- Last mechanical stop of a robot's base joint, on the turning side. It works only if the control fails.
- Datum: the joint's vertical axis.
- Turret: cast aluminium with a flat ring facing down, from 42 to 62 mm radius. At the front, centred at 52 mm radius, the metal is 26.5 mm deep over an area 20 mm radially by 48 across.
- Counterpart: a steel dog on a sprung ring, at the back when the joint is at zero. It is 9° wide, spans 50.3 to 70 mm radius, and its top passes 0.5 mm below the turret's face. The ring's flat lies 5.5 mm below that face. Inside the ring stands the reducer's fixed neck, up to 50 mm radius and level with that flat.
- They must meet flat at 171° each way.
- Load: 300 N m from the drive; about 23 kN, estimated, in a full-speed crash.
- Greased, enclosed; 400 a year.

Meeting at 171° both ways leaves 9° for the two half-widths together, so this dog is also 9° wide. Its flanks point at the axis, which makes them meet flat.

The tooth is 5 mm high, 0.5 clear of the ring and the reducer's neck, and runs from 46.5 to 57.5 mm radius. It meets its partner over 7.2 × 4.5 mm. The drive's 300 N m gives 5.6 kN there, or 172 MPa; a crash gives about 710. That calls for 42CrMo4, milled and hardened to 45 HRC.

Aluminium can't take such pressure, so the tooth stands on a foot 12 × 36 mm and 9 mm thick, let into the turret. Its round end presses on 12 × 9 mm: 52 MPa from the drive. A crash brings 213 MPa, at or above the casting's yield, so the pocket must be inspected afterwards.

Two M5 screws, 23 mm apart, hold the foot. Their heads are sunk so the other dog can pass.

The model, in CadQuery:

```python
"""J1 stop dog. The origin is on the turret's face, 52 mm from the joint's axis; x points away from the axis, and z down in the robot."""

import math
import cadquery as cq

PILOT_PLAY = 0.05  # off the foot's length and width
CLEARANCE = {2.5: 2.9, 3: 3.4, 4: 4.5, 5: 5.5, 6: 6.6, 8: 9}
COUNTERBORE = {2.5: 5, 3: 6, 4: 8, 5: 9.5, 6: 11}
J1_CONTACT = 171  # each way
J1_DOG = dict(r=52, size=(12, 36, 9), height=5, pitch=23, thread=5)  # size: the foot's; height: the tooth's


def tan(angle):
    return math.tan(math.radians(angle))


DOG_ANGLE = 180 - J1_CONTACT  # the width of each dog
J1_DOG_SEATS = [(0, s * J1_DOG["pitch"] / 2) for s in (-1, 1)]


def dog_outline(inner, outer):
    """Along +x; its flanks point at the axis, so that two dogs meet flat."""
    points = [(r, s * r * tan(DOG_ANGLE / 2)) for r, s in ((inner, -1), (outer, -1), (outer, 1), (inner, 1))]
    return cq.Workplane("XY").polyline(points).close()


def dog_foot(play=0):
    width, length, thickness = J1_DOG["size"]
    return cq.Workplane("XY").slot2D(length - play, width - play, 90).extrude(-thickness)


def dog_tooth():
    half = J1_DOG["size"][0] / 2 - 0.5
    outline = dog_outline(J1_DOG["r"] - half, J1_DOG["r"] + half)
    return outline.extrude(J1_DOG["height"]).translate((-J1_DOG["r"], 0, 0))


thread = J1_DOG["thread"]
result = (
    dog_foot(PILOT_PLAY)
    .pushPoints(J1_DOG_SEATS)
    .cboreHole(CLEARANCE[thread], COUNTERBORE[thread], thread + 0.5)
    .union(dog_tooth())
)
```
